A stacker's front cover of about 15 kg slides onto its chassis and is then pulled tight at its two upper rear corners. Each corner needs a piece for the screw to pull on.

Take the bulkhead's front face as the datum. An M8 screw comes through it from behind and reaches 12 mm past it. Its axis is 12.5 mm under the cover's top rim. The rim is a flat 3 mm steel strip. It is 25.5 mm wide here, with the screw near its middle, and it ends 4 mm before the bulkhead. The cover's own sheet ends 48 mm before it, so the rim alone bridges that gap.

The piece has to carry a 400 N pull on the cover and keep the rim from bending there. The cover comes off for service, so the thread is used many times. Two per truck make 300 a year.

A block of 25 mm square bar fits under the 25.5 mm strip and puts its centre on the screw's axis, 12.5 mm down. It is sawn to length, tapped in one end and welded under the rim, so there is nothing to fold or machine round.

The length comes from the gap. At 70 mm the bar starts at the bulkhead, passes the 48 mm where only the rim runs, and reaches 22 mm in under the cover proper. It stiffens the strip over its weak stretch and has 66 mm of rim to be welded to. Its end stands 4 mm past the rim, so the bar seats on the bulkhead and the thin strip doesn't.

The M8 thread is 16 mm deep. The screw uses 12 mm of it, one and a half diameters, which is plenty for 400 N and for repeated use in S235.

CAD program (CadQuery, mm):

```python
"""Cover lug."""

import math
import cadquery as cq

PITCH = 1.25  # ISO 261 coarse
LUG_W, LUG_L = 25, 70

size, depth = 8, 16
drill_radius = round(size - PITCH, 1) / 2
drill_depth = depth + 3 * PITCH
point = drill_radius / math.tan(math.radians(59))

# A blind thread, drilled three pitches deeper.
tapped = (
    cq.Workplane("XZ")
    .polyline([
        (0, 0),
        (size / 2, 0),
        (size / 2, depth),
        (drill_radius, depth),
        (drill_radius, drill_depth),
        (0, drill_depth + point),
    ])
    .close()
    .revolve(360, (0, 0), (0, 1))
)

lug = cq.Workplane("XY").rect(LUG_W, LUG_W).extrude(LUG_L).cut(tapped)

result = lug
```
